A small wire-feed housing is open at the front. This part closes its lower part over gears and a sprung rocker, and comes off for cleaning.

Datum: the lower left corner of the housing's front, seen from the front.
- The front is 57 mm wide over its walls, which are 8 mm wide on the left and 18 mm on the right. A hood covers it from 58.5 mm upward.
- M2 threads lie 4 and 54 mm to the right, at heights of 26 and 52 mm.
- A release lever comes out between 29.5 and 38.5 mm to the right. Its top is at 15 mm, it continues down past the lower edge, and it swings by 4°.
- An M5 set screw behind the cover adjusts the spring, 43 mm to the right and 9 mm up. It takes a 2.5 mm key, must be reachable with the cover on, and must not fall out.
- Flux fumes and fingers, no other load.
- Make 600 a year.

Nothing loads this cover, so it is a flat sheet of 1 mm stainless 304, laser-cut and tumbled. It needs no coating against flux. At 57 × 57.5 mm it leaves a 1 mm seam under the hood.

The lever leaves through a slot that is open at the bottom, so the cover lifts off without taking the lever apart. The slot is 12 mm wide and 18 mm high. That gives the lever 1.5 mm on its left, 1.5 mm on its right and 3 mm above.

The hole over the set screw is 4 mm. A 2.5 mm key passes, but the 5 mm screw cannot back out through it. A strip 1 mm wide remains between this hole and the slot, which is enough where nothing pulls on it. Four 2.4 mm holes take the M2 screws.

The model, in FreeCAD:

```python
"""Feeder cover. Its back lies on y = 0 and its front looks to -y; the origin is 44 mm to the right of the brief's datum and 32 mm above it."""

import FreeCAD as App
import Part
from FreeCAD import Vector

BACK = Vector(0, 1, 0)
CLEARANCE = {2: 2.4, 3: 3.4, 4: 4.5, 5: 5.5, 6: 6.6, 8: 9}
FEEDER_W = 88
FEEDER_ZS = (-32, 54)
FEEDER_SEAM = 26
BODY_XS = (-5, 3, 13)
COVER_SCREW_XS, COVER_SCREW_ZS = (-40, 10), (-6, 20, 31)
ROCKER_X = -4.5
PINCH_SPRING_AT = (-1, -50, -23)
LEVER_W = 10


def grid(xs, ys, zs):
    """Every point of these coordinates; each is a number or several."""
    xs, ys, zs = (v if isinstance(v, (tuple, list)) else (v,) for v in (xs, ys, zs))
    return [Vector(x, y, z) for x in xs for y in ys for z in zs]


def plate(xs, zs, thickness):
    """A plate between two limits on x and z, with its back on y = 0."""
    return Part.makeBox(xs[1] - xs[0], thickness, zs[1] - zs[0], Vector(xs[0], -thickness, zs[0]))


def drill(shape, points, way, d, depth):
    """Holes in the face that looks along the way."""
    return shape.cut([Part.makeCylinder(d / 2, depth, p, -way) for p in points])


cover = plate((-FEEDER_W / 2, BODY_XS[2]), (FEEDER_ZS[0], FEEDER_SEAM - 0.5), 1)
cover = cover.cut(plate((ROCKER_X - LEVER_W - 1.5, ROCKER_X + 0.5), (FEEDER_ZS[0], -14), 1))
cover = drill(cover, grid(COVER_SCREW_XS, 0, COVER_SCREW_ZS[:2]), BACK, CLEARANCE[2], 1)
cover = drill(cover, [Vector(PINCH_SPRING_AT[0], 0, PINCH_SPRING_AT[2])], BACK, 4, 1)

result = cover.removeSplitter()
Part.show(result)
```
